Each of a quadcopter's four arms carries a 33 g motor with a 127 mm propeller, and 1,200 arms are needed a year. Distances run along the arm from the body's centre. The root is clamped between two plates that end at 42 mm, by M3 screws at 12 and 37 mm; neighbouring arms meet it at 84° and 96°. A 2 mm hex key must pass through to a screw 21.5 mm out and 1.1 mm off the axis. The motor sits on top at 117.5 mm, on four M3 screws on a 16 mm circle at 45° to the axis, and needs a 7 mm relief under its shaft. Three 1.6 mm wires lie side by side along the top, and a light bar 6 mm tall is stuck to one flank from 34.5 to 72.5 mm. Thrust is 16 N upward; a knock can put 40 N upward at 145 mm. Every gram counts.

The knock governs, since it is larger than the thrust and acts further out. Aluminium 7075-T6, yielding at about 500 MPa, is milled from 6 mm plate, which also gives the light bar its full flank.

The beam is 11 mm wide. Two channels in the underside, 7.4 mm wide and 4.5 mm deep, save 6.6 g and leave the top flat for the wires. What remains is a 1.5 mm web on 1.8 mm walls. Where the channel reaches full width, at 47.7 mm, the stress is 40 × 97.3 × 3.76 / 104 = 141 MPa. The channel starts at 44 mm, outside the clamp, so the gripped root stays full depth.

The root ends in an 82° point that fits the 84° between neighbours. A window from 17 to 31 mm, 6.5 mm wide, passes the key. The arm widens into lobes round the motor screws. There is a 3 mm hole near the tip.

The model, in build123d:

```python
"""Arm. Underside up, as it lies on the router."""

import math
from build123d import *

DIAGONAL = 235  # between opposite motors
MOTOR_R = DIAGONAL / 2
ARM_T = 6
CORNERS = [(-1, -1), (-1, 1), (1, 1), (1, -1)]  # signs of x and y at a square's corners
M3_CLEAR = 3.2
MOTOR_PCD = 16  # 16 x 16 M3 motor standard
ARM_HALF, ARM_TIP = 5.5, 150
ARM_ROOT = [(1, 0, 1.5), (9, 7, 3), (24, 7, 20), (33, ARM_HALF, 20)]
ARM_PAD = [(97, ARM_HALF, 12), (111, 11.8, 5), (MOTOR_R, 9.8, 5), (124, 11.8, 5), (131, 7, 8), (ARM_TIP, 4.5, 2.5)]
ARM_SCREWS = (12, 37)  # from the centre
ARM_WINDOW = (17, 31)  # from and to; through the lower plate and the arm a key reaches a screw in the upper plate
ARM_WINDOW_W = 6.5
CHANNELS, CHANNEL_W, CHANNEL_DEPTH = [(44, 105), (128, 141)], 7.4, 4.5  # in the arm's underside
SHAFT_RELIEF_D = 7
TIP_HOLE_AT, TIP_HOLE_D = 145, 3


def square(pitch, x=0):
    return [(x + sx * pitch / 2, sy * pitch / 2) for sx, sy in CORNERS]


def both_sides(half):
    """The corners of one side, followed by their mirror image."""
    return [*half, *[(x, -y, r) for x, y, r in reversed(half) if y]]


def outline(corners):
    """A face with straight sides through corners (x, y, radius)."""
    turning = sum(a[0] * b[1] - a[1] * b[0] for a, b in zip(corners, corners[1:] + corners[:1]))
    with BuildSketch(mode=Mode.PRIVATE) as shape:
        Polygon(*[c[:2] for c in (corners if turning > 0 else corners[::-1])], align=None)
        for x, y, radius in corners:
            if radius:
                fillet(shape.vertices().sort_by_distance((x, y, 0))[0], radius)
    return shape.sketch


def slots(spans, width):
    """Round-ended slots on the x axis; spans: from and to."""
    with BuildSketch(mode=Mode.PRIVATE) as shape:
        for start, end in spans:
            with Locations(((start + end) / 2, 0)):
                SlotOverall(end - start, width)
    return shape.sketch


MOTOR_HOLES = square(MOTOR_PCD * math.cos(math.radians(45)), MOTOR_R)
ARM_OUTLINE = both_sides(ARM_ROOT + ARM_PAD)

with BuildPart() as arm:
    with BuildSketch():
        add(outline(ARM_OUTLINE))
        add(slots([ARM_WINDOW], ARM_WINDOW_W), mode=Mode.SUBTRACT)
    extrude(amount=ARM_T)
    with BuildSketch(Plane.XY.offset(ARM_T)):
        add(slots(CHANNELS, CHANNEL_W))
    extrude(amount=-CHANNEL_DEPTH, mode=Mode.SUBTRACT)
    with Locations(*[(along, 0) for along in ARM_SCREWS], *MOTOR_HOLES):
        Hole(M3_CLEAR / 2)
    with Locations((MOTOR_R, 0)):
        Hole(SHAFT_RELIEF_D / 2)
    with Locations((TIP_HOLE_AT, 0)):
        Hole(TIP_HOLE_D / 2)

result = arm.part
```
